A drone's wing centre ends in a junction that joins it to a tail boom and a detachable outer panel. This is the port one.

Datum: x forward from the wing's trailing edge and z up from its chord line; y out from the aircraft's centre.
- Wing section: chord 281, skins 1.1 thick, ending at y 468.
- Spar tube, 30 in diameter, at x 170, z 12.5, ending at y 515.
- Outer panel's root at y 515, swept 1.8°, raised 0.5°. Its 10 mm pin enters 25 deep at x 80, z 7.5; an M4 screw from above locks it at y 500.
- Outer panel's joiner, a tube 25.9 in diameter, slides into the spar tube through this part's outer end.
- Boom, 26 in diameter, at y 490, tilted 2° to the chord and 17 below the trailing edge. Its front end is at x 104.
- A clamp with a 29 bore is bonded on, starting 26 behind the trailing edge and 10 deep.
- The boom puts 40 N·m on its socket.
- Leads pass to boom and panel. The panel's root rib has a 26 × 14 opening for its lead at x 112, z 10.3.
- 40 a year.

Three bores in two directions, inside a wing section and a fairing, would take many set-ups to machine. Printed in PA12, they are one piece.

The boom's socket is 140 mm deep. At 40 N·m the peak pressure is 6M / dL² = 0.5 MPa; a socket of two diameters would see over 3 MPa. Its bore has 0.3 mm of play and a lead-in. Behind the fairing it becomes a 32 mm tube, then a 28.7 mm neck for the clamp.

The outer wall is 1.6 mm and lies flush with the skins. A 10 mm plug reaches inside them for glue. A 33 mm sleeve surrounds the spar, and a 15 mm boss the pin, with a screw hole from the top. An opening ahead of the boom lets its lead rise into the wing, and a 26 × 14 mm slot passes the panel's lead.

The model, in CadQuery:

```python
"""Port boom box."""

import math
import cadquery as cq

BOND, SKIN_BOND = 0.1, 0.18  # glue lines: on an exact face, and on the free side or trimmed edge of a formed skin
SLIDE = 0.3
CLEAR = {2: 2.2, 2.5: 2.9, 3: 3.4, 4: 4.5, 5: 5.5, 6: 6.6, 8: 8.2}  # clearance holes
SIDES = (1, -1)
DRAFT = math.tan(math.radians(2))
DECK_Z = 195.7
SKIN = 1.1
TRAILING_X, TRAILING_Z, INCIDENCE, SWEEP, DIHEDRAL = -914, DECK_Z + SKIN, 2, 1.8, 0.5
WING_SLOPE = math.tan(math.radians(INCIDENCE))
WING_WEDGE = 0.265
CHORD, CENTRE_HALF, ROOT_Y = 281, 468, 515
PLUG = 10
SPAR_X = 170
SPAR_Z = 12.5
SPAR_D = 30
LOCK_X = 80
LOCK_Z = 7.5
LOCK_D = 10
LOCK_IN = 25
LOCK_HOLE = 10
WIRE_X, WIRE_HOLE = 112, (26, 14)
BOOM_Y = 490
BOOM_Z = 180
BOOM_D = 26
BOOM_FRONT = -810
SOCKET_END, SOCKET_D, NECK_D, NECK_LENGTH = -940, 32, 29, 10
SOCKET = [(-735, 3, 197, 193, 2), (-745, 10, 197, 181, 2.2), (-770, 16, 197, 167, 2.6), (-800, 18, 197, 163, 2.8), (-912, 18, 197, 163, 2.8)]


def rod(d, x, z, y0, y1):
    """A cylinder along y."""
    return cq.Workplane("XZ", origin=(x, y0, z)).circle(d / 2).extrude(y0 - y1)


def post(d, x, y, z0, z1):
    """A cylinder along z."""
    return cq.Workplane("XY", origin=(x, y, z0)).circle(d / 2).extrude(z1 - z0)


def steps(start, end, count):
    return [start + (end - start) * k / (count - 1) for k in range(count)]


def faired(rows, at):
    """The rows' values at a station, on a curve through them that never overshoots."""
    rates = [[(v - u) / (b[0] - a[0]) for u, v in zip(a, b)] for a, b in zip(rows, rows[1:])]
    inner = [[2 * p * q / (p + q) if p * q > 0 else 0 for p, q in zip(a, b)] for a, b in zip(rates, rates[1:])]
    slopes = [rates[0], *inner, rates[-1]]
    k = sum((at - row[0]) * (rows[-1][0] - rows[0][0]) > 0 for row in rows[1:-1])
    h = rows[k + 1][0] - rows[k][0]
    t = (at - rows[k][0]) / h
    return [(1 + 2 * t) * (1 - t) ** 2 * a + t * (1 - t) ** 2 * h * p + t * t * (3 - 2 * t) * b + t * t * (t - 1) * h * q
            for a, b, p, q in zip(rows[k], rows[k + 1], slopes[k], slopes[k + 1])][1:]


def outside(rows, x, turn):
    """The (y, z) point of a half body at x; turn runs from 0 (port rim) over the crown to pi."""
    half, rim, crown, n = faired(rows, x)
    c, s = math.cos(turn), abs(math.sin(turn))
    r = (abs(c) ** n + s ** n) ** (-1 / n)
    rise = (crown - rim) * r * s
    return (half - DRAFT * abs(rise)) * r * c, rim + rise


def arch(rows, x, count=25):
    """The closed wire of a half body's station."""
    points = [outside(rows, x, turn) for turn in steps(0, math.pi, count)]
    return cq.Workplane("YZ", origin=(x, 0, 0)).spline(points, parameters=list(range(count))).close().val()


def nose_rounding(u, reach, power):
    return 1 - (1 - min(math.sqrt(u) / reach, 1)) ** power


def wing_foil(u, face):
    """Height over the chord line, in chords, at u from the leading edge; face: 1 upper, -1 lower."""
    lower = -WING_SLOPE * (1 - u) * nose_rounding(u, 0.55, 3)
    thickness = WING_WEDGE * (1 - u) * nose_rounding(u, 0.85, 1.3)
    return lower + thickness * (face > 0)


def foil_line(face, grow, aft=0):
    """One face from the leading edge back to x = aft, grown outward from the skin's inside; x counts from the trailing edge."""
    def point(root):
        return cq.Vector(CHORD * (1 - root ** 2), CHORD * wing_foil(root ** 2, face))

    points = [cq.Vector(CHORD + grow, 0)]
    for root in steps(0, math.sqrt(1 - aft / CHORD), 19)[1:]:
        way = (point(root + 0.002) - point(root - 0.002)).normalized()
        points.append(point(root) + cq.Vector(way.y, -way.x) * (face * grow))
    points[-1] = point(root) + cq.Vector(0, -face * grow / way.x)
    return points


def foil_prism(y0, y1, grow, aft=0):
    upper = foil_line(1, grow, aft)
    lower = foil_line(-1, grow, aft)[::-1]
    return (
        cq.Workplane("XZ", origin=(0, y0, 0))
        .spline(upper, parameters=list(range(len(upper))))
        .lineTo(lower[0].x, lower[0].y)
        .spline(lower, parameters=list(range(len(lower))))
        .close()
        .extrude(y0 - y1)
    )


def foil_z(x, face):
    return CHORD * wing_foil(1 - x / CHORD, face)


def camber_z(x):
    return sum(foil_z(x, face) for face in SIDES) / 2


WING = cq.Location((TRAILING_X, 0, TRAILING_Z)) * cq.Location((0, 0, 0), (0, 1, 0), -INCIDENCE)
ROOT = (
    cq.Location((0, ROOT_Y, 0))
    * cq.Location((0, 0, 0), (0, 0, 1), SWEEP)
    * cq.Location((0, 0, 0), (1, 0, 0), DIHEDRAL)
)


def beyond_root(y):
    """All that lies outboard of y, counted from the root plane."""
    return cq.Workplane(cq.Plane(ROOT * cq.Location((0, y, 0)))).box(800, 80, 300, centered=(True, False, True))


def make_port_boom_box():
    """The centre wing's end: it takes the spar, the panel's lock pin and, in the fairing below, the boom."""
    level = WING.inverse * cq.Location((0, BOOM_Y, 0))
    inboard, wall_y, lock_y = CENTRE_HALF - PLUG, ROOT_Y - 2, ROOT_Y - LOCK_IN
    end = ROOT_Y + 15

    def on_boom(x, y=0, z=BOOM_Z):
        return cq.Workplane(cq.Plane(level * cq.Location((x, y, z))))

    def boom_rod(d, x, length):
        """A cylinder on the boom's axis, from x aft."""
        place = level * cq.Location((x, 0, BOOM_Z), (0, 1, 0), -90)
        return cq.Workplane(cq.Plane(place)).circle(d / 2).extrude(length)

    part = foil_prism(CENTRE_HALF, end, SKIN).union(foil_prism(inboard, CENTRE_HALF, -SKIN_BOND, 16))
    room = foil_prism(CENTRE_HALF + 2, end, -0.5, 14).cut(beyond_root(-2.5))
    part = part.cut(room).cut(foil_prism(inboard, CENTRE_HALF + 3, -1.5, 24))

    # spar and lock pin
    web_z = foil_z(SPAR_X, -1) + 0.4
    web = cq.Workplane("XY", origin=(SPAR_X - 4, inboard, web_z)).box(8, end - inboard, SPAR_Z - web_z, centered=False)
    part = (
        part.union(web)
        .union(rod(SPAR_D + 3, SPAR_X, SPAR_Z, inboard, end))
        .union(rod(LOCK_D + 5, LOCK_X, LOCK_Z, lock_y - 2, wall_y + 4))
        .union(post(11, LOCK_X, lock_y + LOCK_HOLE, -3, foil_z(LOCK_X, 1) - 0.3))
        .cut(beyond_root(-BOND))
    )

    # boom socket
    first, last = SOCKET[0][0], SOCKET[-1][0]
    fairing = cq.Solid.makeLoft([arch(SOCKET, first + (last - first) * share ** 1.6, 13) for share in steps(0, 1, 14)])
    r = (BOOM_D + SLIDE) / 2
    depth = BOOM_FRONT - SOCKET_END + NECK_LENGTH
    socket_bore = (
        on_boom(SOCKET_END - NECK_LENGTH)
        .polyline([(0, 0), (0, r + 0.4), (0.8, r), (depth, r), (depth, 0)])
        .close()
        .revolve(360, (0, 0), (1, 0))
    )
    part = (
        part.union(cq.Workplane(obj=fairing.moved(level)))
        .union(boom_rod(SOCKET_D, last, last - SOCKET_END))
        .union(boom_rod(NECK_D - SLIDE, SOCKET_END, NECK_LENGTH))
        .cut(socket_bore)
        .cut(on_boom(BOOM_FRONT - 1, -8, BOOM_Z - 6).box(34, 16, 27, centered=False))  # way of the tail lead
    )

    wire_hole = (
        cq.Workplane("XZ", origin=(WIRE_X, wall_y - 4, camber_z(WIRE_X)))
        .slot2D(*WIRE_HOLE)
        .extrude(-20)
    )
    return (
        part.cut(rod(SPAR_D + SLIDE, SPAR_X, SPAR_Z, inboard, end))
        .cut(rod(LOCK_D + SLIDE, LOCK_X, LOCK_Z, lock_y, end))
        .cut(post(CLEAR[4], LOCK_X, lock_y + LOCK_HOLE, LOCK_Z, 40))
        .cut(post(8, LOCK_X, lock_y + LOCK_HOLE, LOCK_Z + 8, 40))
        .cut(wire_hole)
    )


result = make_port_boom_box()
```
